Inside a disinfection robot the atomiser slides on two plastic rails, and four of these supports (800 a year) hold the rails above a tray that catches leaks. Counting from the top of the steel plate under the tray, the tray's plastic floor is 1.4 mm thick with a 14.5 mm hole, and the rail's underside must lie at 28 mm. An M6 screw comes up through the plate and reaches 9 mm above it, an M4 screw comes down through the rail and reaches 6 mm below its underside, the hole in the tray must stay tight against dilute hydrogen peroxide, for which an FKM washer of 20 x 14 x 2 mm is at hand, and each support carries about 12 N.

If the support stood on the plastic tray, the screw's clamping would creep away and the rail would sink. So a turned foot, 14 mm in diameter, passes through the tray and stands hard on the steel.

The seal is then set by length and not by feel. The foot is 3 mm high, while tray and washer together are 3.4 mm. The shoulder therefore squeezes the washer by 0.4 mm, a fifth of its thickness, however hard the screw is tightened.

Above the foot I keep the full section of 20 mm hexagon bar. It covers the whole washer and gives a spanner its grip.

The M6 hole is drilled 13 mm deep and the M4 hole 10 mm, which leaves 5 mm of solid metal between them, so nothing leaks through the middle. 6061 bar turns easily, and anodising protects it from the peroxide.

CAD program (CadQuery, mm):

```python
"""Rail spacer."""

import math

import cadquery as cq

SLOT_ROOF = 288
PLATE_T = 3
INTERFACE_TOP = SLOT_ROOF + PLATE_T
TAP_DRILL = {3: 2.5, 4: 3.3, 5: 4.2, 6: 5, 8: 6.8}
STAND_Z = 324
DRIP_WALL = 1.4
RAIL_LIP = 5
RAIL_Z = STAND_Z - RAIL_LIP
SPACER_AF = 20
SPACER_FOOT = 14
SPACER_TAPS = (6, 10.5, 13), (4, 8, 10)  # size, thread and drilled depth, from below and from above
SEAL_WASHER = (SPACER_AF, SPACER_FOOT, 2)
SEAL_SQUEEZE = 0.4
SPACER_STEP = DRIP_WALL + SEAL_WASHER[2] - SEAL_SQUEEZE

length = RAIL_Z - INTERFACE_TOP

spacer = (
    cq.Workplane("XY")
    .circle(SPACER_FOOT / 2)
    .extrude(SPACER_STEP)
    .faces("<Z")
    .edges()
    .chamfer(0.3)
    .faces(">Z")
    .workplane()
    .polygon(6, SPACER_AF / math.cos(math.radians(30)))
    .extrude(length - SPACER_STEP)
)
for end, (size, thread, depth) in zip(("<Z", ">Z"), SPACER_TAPS):
    spacer = spacer.faces(end).workplane().hole(size, thread)
    spacer = spacer.faces(end).workplane().hole(TAP_DRILL[size], depth)

result = spacer
```
